- Holds the microphone in the floor of a walking toy robot.
- Four small geared motors run in the same robot. Their rattle must reach the microphone as little as possible, and sound should come only from outside.
- Microphone: a round capsule, 6.0 mm across and 2.7 high, listening downward; its wires leave at the top.
- Seat: a round socket, bore 7.6 mm and 2.9 deep, with a 2.4 mm sound hole in the middle of its floor.
- It goes in by hand from above and must stay there without glue.
- Quantity: 50,000 a year.

Motor noise travels through the hard floor, so the capsule must touch only something soft. Silicone does that, and it can grip both neighbours by stretch alone.

The boot is a cup 7.8 mm across for a 7.6 mm bore, and its inside is 5.7 mm for a 6.0 mm capsule. These two squeezes hold it without glue and close the way round the capsule to noise from inside the body. A 0.8 mm floor keeps the capsule off the plastic. The hole in that floor is 3.6 mm, wider than the 2.4 mm sound hole, so a boot pushed in slightly off centre doesn't cover it.

The cup is 2.7 mm deep, level with the capsule's top, where the wires leave. A small chamfer at the bottom starts it into the bore. It moulds in liquid silicone, parted at the open end with one stepped core pin.

The model, in build123d:

```python
"""Microphone boot."""

from build123d import *

MIC_D = 6.0
MIC_H = 2.7
BOOT_T = 0.8
CUT = Mode.SUBTRACT
WAYS = {"+X": (1, 0, 0), "-X": (-1, 0, 0), "+Y": (0, 1, 0), "-Y": (0, -1, 0), "+Z": (0, 0, 1), "-Z": (0, 0, -1)}


def on(way, level, sketch):
    """The sketch at that level, facing that way. Across X it reads (y, z), across Y (x, z), across Z (x, y)."""
    plane = {"X": Plane.YZ.offset(level), "Y": Plane.XZ.offset(-level), "Z": Plane.XY.offset(level)}[way[1]]
    faces = [plane * face for face in sketch.faces()]
    return [face if face.normal_at().dot(Vector(WAYS[way])) > 0 else -face for face in faces]


def discs(d, *spots):
    with BuildSketch() as sketch:
        with Locations(*spots or [(0, 0)]):
            Circle(d / 2)
    return sketch.sketch


with BuildPart() as boot:
    extrude(discs(MIC_D + 2 * BOOT_T + 0.2), MIC_H + BOOT_T)
    chamfer(boot.edges().sort_by(Axis.Z)[0], 0.3)
    extrude(on("+Z", BOOT_T, discs(MIC_D - 0.3)), MIC_H, mode=CUT)
    extrude(discs(3.6), BOOT_T, mode=CUT)

result = boot.part
```
